Core of a sealed servo's housing, 3,000 a year. z runs up from the servo's underside, x from mid-length, in mm.

- Covers, 43.7×22.3 with R2 corners, meet it at z 2.4 and 23.8 (corners, cut at 6: 2.9 and 23.3). Their openings are 41×19.7, corners cut 5.2; round each lies a seal of 0.6 cord, in a rebate 0.8 wide and 0.45 deep. Four M2 screws pass on 39.8×18.4.
- x -10.65: bearing 13×3.5, top z 23.8, 380 N; below it a turning magnet carrier, 5.6 across, reaches down to z 17.6 and faces the upper board.
- x 1.6: steel pivot seat 5×2.7, top z 24, 400 N; round it a 17.2 wheel, z 24.1 to 25.1.
- x 11.5: bush 4×2, top z 30, inside a turning cup of 7.6 bore reaching down to z 25.6.
- x 11.35: motor 17×16, face z 20.1 with a 6×1 pilot on it, M1.6 screws at y ±6, 3.5 pinion up to z 25.4, 5 W heat.
- Board tops: z 3.8 (M1.6 at x -14.8, y ±6.5) and z 14.9 (M2 at x -3.6, y ±6.4).
- Grommet: 6×3.4 opening, front wall, centred at z 4.1.

The piece must locate gears and conduct heat, so it is milled from 6061-T6, from above and below. Bearing and pivot seats are cut in one set-up, which keeps the gear centres true.

- The bearing seat is 12.99, a light press; tighter would preload the balls.
- The bush stands on a 7 mm post, 0.3 clear of the cup. The wheel reaches 2.2 into this post, so a 1.8 high window is cut into its foot. The wheel's well is 3 longer than round, so that the wheel can drop in beside the post and slide home.
- Each pivot seat ends on a shoulder, which sets the thrust face's height.
- The motor bore is 17.06, close enough for paste to carry the heat.
- Six outside grooves, 1.2 wide, are slit after black anodising. Their floor passes inside the screws and still leaves 1.2 behind the motor.
- Spigots, 0.04 smaller all round than the openings, centre the covers.

CAD program (CadQuery, mm):

```python
"""Middle case."""

import cadquery as cq

LENGTH, WIDTH, CORNER_R = 43.7, 22.3, 2
LOWER_SEAM, UPPER_SEAM, SEAM_STEP = 2.4, 23.8, 0.5
STEP_CUT = 6.1
SCREW_X = 19.9
SCREW_Y = 9.2
SCREW_D = 2
SCREW_HOLE = 2.2
LEAD_IN = 0.3
GROOVES, GROOVE_WIDTH, GROOVE_PITCH, GROOVE_Z = 6, 1.2, 2.4, 6.5
GROOVE_DEPTH, CORE_CUT, CORE_R = 0.8, 4.5, 2
OUTPUT_X = -10.65
MOUTH_LENGTH, MOUTH_WIDTH, MOUTH_CUT, MOUTH_R = 41, 19.7, 5.2, 4
SPIGOT_PLAY, SPIGOT_HEIGHT, SPIGOT_CHAMFER, CAVITY_INSET = 0.04, 0.9, 0.2, 0.6
SPIGOT_Z, DECK_Z = LOWER_SEAM - SPIGOT_HEIGHT, UPPER_SEAM + SPIGOT_HEIGHT


class Gear:
    def __init__(self, module, teeth, shift, pressure_angle, backlash):
        self.module, self.teeth, self.shift = module, teeth, shift
        self.pressure_angle, self.backlash = pressure_angle, backlash


MOTOR_PINION, FIRST_WHEEL = Gear(0.3, 9, 0.4, 20, 0), Gear(0.3, 56, -0.4, 20, 0.04)
SECOND_PINION, THIRD_WHEEL = Gear(0.3, 9, 0.3, 25, 0), Gear(0.3, 57, -0.3, 25, 0.03)
THIRD_PINION, OUTPUT_GEAR = Gear(0.5, 12, 0.35, 25, 0), Gear(0.5, 37, -0.35, 25, 0.02)
FIRST_PINION_LENGTH, SECOND_PINION_LENGTH, THIRD_PINION_LENGTH = 3.4, 5.6, 8.2
SEAT_D = 5
SEAT_LENGTH = 2.7
BUSH_D = 4
BUSH_LENGTH = 2
BUSH_PROUD = 0.2
SEAT_SHOULDER, PILOT_DEPTH = 0.25, 0.5  # a reamed seat ends in a shoulder over its pilot hole, on which the bush stops
POST_D = 7
WELL_D = 17.8
WELL_SLIDE = 3
WELL_Z = 23.8
WINDOW_HEIGHT = 1.8
BEARING_D = 13
BEARING_WIDTH = 3.5
BEARING_RELIEF_D = 11.4
BEARING_SEAT = BEARING_D - 0.01  # in the deck: tight, as the aluminium grows more than the ring
MOTOR_D = 17
MOTOR_FACE_Z = 20.1
MOTOR_PLAY = 0.06
SMALL_SCREW_D = 1.6
MOTOR_SCREW_Y = 6
MOTOR_SCREW_HOLE = 1.7
MOTOR_SCREW_SINK = 3.5
PINION_POCKET_D = 4.2
PINION_POCKET_Z = 26
PILOT_POCKET_D = 6.4
PILOT_POCKET_Z = 21.4
MAIN_BOARD_TOP = 3.8
LEDGE_WIDTH, BOARD_RELIEF = 0.8, 0.2  # the main board bears on the case only with its bare edge, and on two bosses beside the lead
MAIN_SCREW_X = -14.8
MAIN_SCREW_Y = 6.5
MAIN_BOSS_D = 3.2
SENSOR_BOARD_TOP = 14.9
SENSOR_SCREW_X, SENSOR_SCREW_Y, BOARD_THREAD_DEPTH = -3.6, 6.4, 3.6
WEB, CHAMBER_R, CHAMBER_Z, CHAMBER_WAIST, LEDGE_X = 1.5, 2.6, 19.4, 8.4, -5.8
LEAD_Z = 4.1
NOTCH_WIDTH = 6


def centres(a, b):
    return a.module * (a.teeth + b.teeth) / 2


CENTRE_X = OUTPUT_X + centres(OUTPUT_GEAR, THIRD_PINION)
REAR_X = CENTRE_X + centres(THIRD_WHEEL, SECOND_PINION)
MOTOR_X = CENTRE_X + centres(FIRST_WHEEL, MOTOR_PINION)
FIRST_Z = WELL_Z + BUSH_PROUD
THIRD_Z = FIRST_Z + FIRST_PINION_LENGTH
PINIONS_TOP = THIRD_Z + THIRD_PINION_LENGTH
SECOND_Z = PINIONS_TOP - SECOND_PINION_LENGTH
POST_Z = SECOND_Z - BUSH_PROUD
LOWER_BEARING_Z = WELL_Z - BEARING_WIDTH
MOTOR_BORE, MOTOR_LEAD_IN = MOTOR_D + MOTOR_PLAY, BOARD_RELIEF + LEAD_IN
CHAMBER_END = MOTOR_X - MOTOR_D / 2 - WEB
FRONT_WALL = (LENGTH - MOUTH_LENGTH) / 2 + CAVITY_INSET
NOTCH_Z = 2 * LEAD_Z - LOWER_SEAM
SCREWS = [(sx * SCREW_X, sy * SCREW_Y) for sx, sy in ((-1, -1), (1, -1), (1, 1), (-1, 1))]
LOWER_SEATS = [(CENTRE_X, SEAT_D, WELL_Z, FIRST_Z - SEAT_LENGTH), (REAR_X, BUSH_D, POST_Z, SECOND_Z - BUSH_LENGTH)]  # x, diameter, mouth, floor
MAIN_SCREWS = [(MAIN_SCREW_X, side * MAIN_SCREW_Y) for side in (-1, 1)]
MOTOR_SCREWS = [(MOTOR_X, side * MOTOR_SCREW_Y) for side in (-1, 1)]
SENSOR_SCREWS = [(SENSOR_SCREW_X, side * SENSOR_SCREW_Y) for side in (-1, 1)]


def octagon(length, width, cut, radius=0):
    sketch = cq.Sketch().rect(length, width).vertices().chamfer(cut).reset()
    if radius:
        sketch = sketch.vertices().fillet(radius).reset()
    return sketch


def case_outline():
    return cq.Sketch().rect(LENGTH, WIDTH).vertices().fillet(CORNER_R).reset()


def mouth_outline(grow=0.0):
    """The covers' opening; spigots, rebates, seals, cavity and main board run parallel to it."""
    return octagon(MOUTH_LENGTH + 2 * grow, MOUTH_WIDTH + 2 * grow, MOUTH_CUT + grow * (2 - 2 ** 0.5), MOUTH_R + grow)


def step_outline():
    """What lies between the four corner steps of a seam."""
    return octagon(LENGTH + 2, WIDTH + 2, STEP_CUT + 2)


def core_outline():
    """The floor of the cooling grooves, which passes inside the screws."""
    return octagon(LENGTH - 2 * GROOVE_DEPTH, WIDTH - 2 * GROOVE_DEPTH, CORE_CUT, CORE_R)


def relief_outline():
    """The room over the main board's tracks; it ends in the sensor chamber, behind the bosses."""
    return (
        mouth_outline(-CAVITY_INSET - LEDGE_WIDTH)
        .push([(OUTPUT_X - LENGTH / 2, 0)])
        .rect(LENGTH, WIDTH, mode="s")
        .reset()
    )


def chamber_outline(ledges=False):
    """The sensor chamber, with a boss for the main board in each front corner; above the sensor board it leaves two ledges for that board's screws."""
    sketch = (
        mouth_outline(-CAVITY_INSET)
        .push([(CHAMBER_END + LENGTH / 2, 0)])
        .rect(LENGTH, WIDTH, mode="s")
        .reset()
    )
    for (x, y), side in zip(MAIN_SCREWS, (-1, 1)):
        sketch = (
            sketch.push([(x - MAIN_BOSS_D, y + side * MAIN_BOSS_D)])
            .slot(2 * 2 ** 0.5 * MAIN_BOSS_D, MAIN_BOSS_D, angle=-45 * side, mode="s")
            .reset()
        )
    # in and out again rounds every inside corner
    wire = sketch.wires().val().offset2D(-CHAMBER_R)[0].offset2D(CHAMBER_R)[0]
    sketch = cq.Sketch().face(wire)
    if ledges:
        sketch = (
            sketch.push([(LEDGE_X + LENGTH / 2, side * (CHAMBER_WAIST + WIDTH) / 2) for side in (-1, 1)])
            .rect(LENGTH, WIDTH, mode="s")
            .reset()
        )
        for side in (-1, 1):
            corner = cq.selectors.NearestToPointSelector((LEDGE_X, side * WIDTH / 2, 0))
            sketch = sketch.vertices(corner).fillet(CHAMBER_R).reset()
        sketch = sketch.vertices(">X").fillet(CHAMBER_R).reset()
    return sketch


def slab(outline, z0, z1):
    return cq.Workplane("XY", origin=(0, 0, z0)).placeSketch(outline).extrude(z1 - z0)


def border(outline, z0, z1):
    """What lies between an outline and the sides of the case."""
    return slab(cq.Sketch().rect(LENGTH, WIDTH), z0, z1).cut(slab(outline, z0, z1))


def rod(diameter, z0, z1, places=((0, 0),)):
    return cq.Workplane("XY", origin=(0, 0, z0)).pushPoints(places).circle(diameter / 2).extrude(z1 - z0)


def pilot_d(diameter):
    return round(diameter - 2 * SEAT_SHOULDER, 1)


def reamed_seat(x, diameter, mouth, floor):
    """Lead-in, bore and pilot hole of a blind seat, to be cut away."""
    inward, r = 1 if floor > mouth else -1, diameter / 2
    end = floor + inward * PILOT_DEPTH
    return (
        cq.Workplane("XZ")
        .polyline([(0, mouth), (r + LEAD_IN, mouth), (r, mouth + inward * LEAD_IN), (r, floor), (pilot_d(diameter) / 2, floor),
                   (pilot_d(diameter) / 2, end), (0, end)])
        .close()
        .revolve(360, (0, 0), (0, 1))
        .translate((x, 0, 0))
    )


motor, axis = [(MOTOR_X, 0)], [(OUTPUT_X, 0)]
case = slab(case_outline(), LOWER_SEAM, UPPER_SEAM)
for z in (LOWER_SEAM, UPPER_SEAM - SEAM_STEP):
    case = case.cut(border(step_outline(), z, z + SEAM_STEP))
spigots = slab(mouth_outline(-SPIGOT_PLAY), SPIGOT_Z, DECK_Z).faces("<Z or >Z").edges().chamfer(SPIGOT_CHAMFER)
case = case.union(spigots)
for k in range(GROOVES):
    z = GROOVE_Z + k * GROOVE_PITCH
    case = case.cut(border(core_outline(), z, z + GROOVE_WIDTH))
case = case.cut(rod(SCREW_HOLE, LOWER_SEAM, UPPER_SEAM, SCREWS))

# the post carries the second gear's bush over the motor pinion; the first wheel drops into a well and slides in through the post's window
case = case.union(rod(POST_D, DECK_Z, POST_Z, [(REAR_X, 0)]))
bearing_seat = rod(BEARING_SEAT, LOWER_BEARING_Z, DECK_Z, axis)
bearing_lead_in = cq.Solid.makeCone(
    BEARING_SEAT / 2, BEARING_SEAT / 2 + LEAD_IN, LEAD_IN, cq.Vector(OUTPUT_X, 0, DECK_Z - LEAD_IN)
)
case = case.cut(bearing_seat).cut(bearing_lead_in)
case = case.cut(rod(BEARING_RELIEF_D, CHAMBER_Z, LOWER_BEARING_Z, axis))
well = (
    cq.Workplane("XY", origin=(CENTRE_X - WELL_SLIDE / 2, 0, WELL_Z))
    .slot2D(WELL_SLIDE + WELL_D, WELL_D)
    .extrude(WINDOW_HEIGHT)
)
case = case.cut(well)
for seat in LOWER_SEATS:
    case = case.cut(reamed_seat(*seat))
case = case.cut(rod(MOTOR_SCREW_SINK, WELL_Z, DECK_Z, MOTOR_SCREWS))

# from below: board pocket, sensor chamber, motor bore and the notch for the grommet
case = (
    case.cut(slab(mouth_outline(-CAVITY_INSET), SPIGOT_Z, MAIN_BOARD_TOP))
    .cut(slab(relief_outline(), MAIN_BOARD_TOP, MAIN_BOARD_TOP + BOARD_RELIEF))
    .cut(slab(chamber_outline(), MAIN_BOARD_TOP, SENSOR_BOARD_TOP))
    .cut(slab(chamber_outline(ledges=True), SENSOR_BOARD_TOP, CHAMBER_Z))
    .cut(rod(SMALL_SCREW_D, MAIN_BOARD_TOP, MAIN_BOARD_TOP + BOARD_THREAD_DEPTH, MAIN_SCREWS))
    .cut(rod(SCREW_D, SENSOR_BOARD_TOP, SENSOR_BOARD_TOP + BOARD_THREAD_DEPTH, SENSOR_SCREWS))
    .cut(rod(MOTOR_BORE, MAIN_BOARD_TOP, MOTOR_FACE_Z, motor))
)
# the lead-in fades toward the rear, where the pocket's wall guides the motor
motor_lead_in = cq.Solid.makeCone(
    MOTOR_BORE / 2 + MOTOR_LEAD_IN - 0.02,
    MOTOR_BORE / 2 - MOTOR_LEAD_IN - 0.02,
    2 * MOTOR_LEAD_IN,
    cq.Vector(MOTOR_X - MOTOR_LEAD_IN, 0, MAIN_BOARD_TOP),
)
notch = cq.Workplane("XY", origin=(-LENGTH / 2, 0, 0)).box(
    2 * FRONT_WALL + 2, NOTCH_WIDTH, NOTCH_Z, centered=(True, True, False)
)
case = (
    case.cut(motor_lead_in)
    .cut(rod(PILOT_POCKET_D, MOTOR_FACE_Z, PILOT_POCKET_Z, motor))
    .cut(rod(PINION_POCKET_D, MOTOR_FACE_Z, PINION_POCKET_Z, motor))
    .cut(rod(MOTOR_SCREW_HOLE, MOTOR_FACE_Z, DECK_Z, MOTOR_SCREWS))
    .cut(notch)
)

result = case
```
